In a vacuum capacitor, the joint between the lower metal cup and the ceramic wall must be screened from the electric field. Design the screen. Heights are from its underside.

- It stands on a flat 38 mm table, round a pilot of 27.97 mm that is 1.8 mm high. Five other bottoms take 1.5 mm of that height.
- The largest of those electrodes is 50.04 mm outside and shares the screen's potential.
- The joint lies at 28.0 to 28.3 mm. Cover it by at least 4 mm.
- Around the screen: cup bore 57 mm, then ceramic bore 55 mm from 28.3 mm up.
- A moving electrode, 48.48 mm outside, slides within at up to 12 kV peak. Keep 1.5 mm from it.
- The opposite terminal's metal begins at 53.8 mm.
- High vacuum; furnace joining at about 800 °C. 3,000 a year.

A thin-walled cup does this, so I draw it from oxygen-free copper sheet, which suits both the vacuum and the furnace. The wall is 0.3 mm, exactly what the pilot has left for its bottom.

The diameter is squeezed from both sides. At 53 mm outside it clears the ceramic by 1 mm and the moving electrode by 1.96 mm, about 6 kV/mm on test.

The height of 33.5 mm carries the rim 5.2 mm past the ceramic's lower end and still leaves 20 mm to the opposite terminal. The blank for this depth is about 100 mm, a draw ratio near 1.9. The bottom corner has a 0.9 mm radius. The rim is rounded by 0.14 mm on both edges, nearly a full round, because a sharp edge would concentrate the field. The 28 mm hole is made after drawing, so that it runs true to the wall.

CAD program (build123d, mm):

```python
"""Shield can."""

from build123d import *

CAN_PILOT_D = 28
CAN_T = 0.3
CAN_R = 0.9
RIM_R = 0.14
SHIELD_D, SHIELD_H = 53, 33.5  # the outermost fixed can keeps the field off the lower ceramic seal
UP = (Align.CENTER, Align.CENTER, Align.MIN)
CUT = Mode.SUBTRACT


def rod(d, z0, z1, mode=Mode.ADD):
    """A cylinder on the axis, from z0 up to z1."""
    with Locations((0, 0, z0)):
        Cylinder(d / 2, z1 - z0, align=UP, mode=mode)


def rims(body, *places):
    """The round edges at these (diameter, height)."""
    circles = body.edges().filter_by(GeomType.CIRCLE)
    return [e for e in circles for d, z in places if abs(2 * e.radius - d) < 0.1 and (e.arc_center - Vector(0, 0, z)).length < 0.01]


def can_form(d, height, inset):
    """A can's outside as a solid, or its inside at an inset of one wall; the rim is at z = 0."""
    with BuildPart() as form:
        rod(d - 2 * inset, inset - height, 0)
        fillet(rims(form, (d - 2 * inset, inset - height)), CAN_R - inset)
    return form.part


d = SHIELD_D
height = SHIELD_H
hole = CAN_PILOT_D

with BuildPart() as body:
    add(can_form(d, height, 0))
    add(can_form(d, height, CAN_T), mode=CUT)
    Hole(hole / 2)
    fillet(rims(body, (d, 0), (d - 2 * CAN_T, 0)), RIM_R)

result = body.part
```
